On the driven end of a ball screw, this part clamps the fixed bearing's inner ring and gives the coupling hub a true face to be drawn against. All distances run outward from a spacer 16 mm across that lies on the ring: the screw's M10 × 1 thread ends at 7 mm, a fixed retainer plate with a 21 mm bore reaches to 3 mm, and the hub's flat face, 30 mm across, must sit at 17.7 mm, with a boss 15.5 mm across reaching back 10.3 mm from it that may touch nothing. It carries 1,550 N of thrust and passes on 2.9 Nm by friction under a hub screw that pulls with 3.75 kN, at up to 6,600 rpm; it must be tightened from the front, and 3,000 are made a year.

The neighbours divide the length in two. A nose 16 mm across and 3.7 mm long passes through the retainer and presses on the spacer. Beyond it the collar widens to 31 mm, 0.7 mm clear of the plate.

The thread fills the first 7 mm. From there a 16 mm bore clears the hub's boss by 0.25 mm all round and 0.4 mm at its end.

The front face is a ring 30 mm across around that bore. Its mean friction radius is about 11.8 mm, so 3,750 × 0.15 × 0.0118 = 6.6 Nm of grip, over twice the torque.

It is turned from 7075-T6. Thread, bore and front face are cut in one chucking, so the face runs square to the thread. Two 3 mm holes on a 23 mm circle take a pin spanner from the front.

The model, in CadQuery:

```python
"""Lock collar. Clamps the fixed bearing's inner ring. The hub, keyed to the screw and drawn against it, keeps it from turning."""

import cadquery as cq

LEAD_IN = 0.3
DRIVE_T = 28
FIXED_BEARING = (10, 30, 14, 18)
SHOULDER_Z = 6.8
RETAINER_Z = SHOULDER_Z + FIXED_BEARING[2]
SPACER_D = 16
SPACER_L = 2
HUB_Z = DRIVE_T + 12.5
COLLAR_D, COLLAR_L, COLLAR_STEP = 31, 14, 2.1
COLLAR_Z = RETAINER_Z + SPACER_L
COLLAR_NOSE = HUB_Z - COLLAR_L - COLLAR_Z
COLLAR_THREAD, COLLAR_BORE = 7, 16
SPANNER_PCD, SPANNER_D, SPANNER_DEEP = 23, 3, 4
HUB_D = 30

length = COLLAR_NOSE + COLLAR_L
step_z = length - COLLAR_STEP
collar = (
    cq.Workplane("XZ")
    .polyline([
        (0, 0),
        (SPACER_D / 2, 0),
        (SPACER_D / 2, COLLAR_NOSE),
        (COLLAR_D / 2 - LEAD_IN, COLLAR_NOSE),
        (COLLAR_D / 2, COLLAR_NOSE + LEAD_IN),
        (COLLAR_D / 2, step_z),
        (HUB_D / 2, step_z + (COLLAR_D - HUB_D) / 2),
        (HUB_D / 2, length),
        (0, length),
    ])
    .close()
    .revolve(360, (0, 0), (0, 1))
    .faces(">Z").workplane()
    .cboreHole(FIXED_BEARING[0], COLLAR_BORE, length - COLLAR_THREAD)  # M10 x 1
    .faces(">Z").edges().chamfer(LEAD_IN)
)
collar = (
    collar.faces(">Z").workplane(origin=(0, 0, length))
    .polarArray(SPANNER_PCD / 2, 0, 360, 2)  # for a pin spanner
    .hole(SPANNER_D, SPANNER_DEEP)
)

result = collar
```
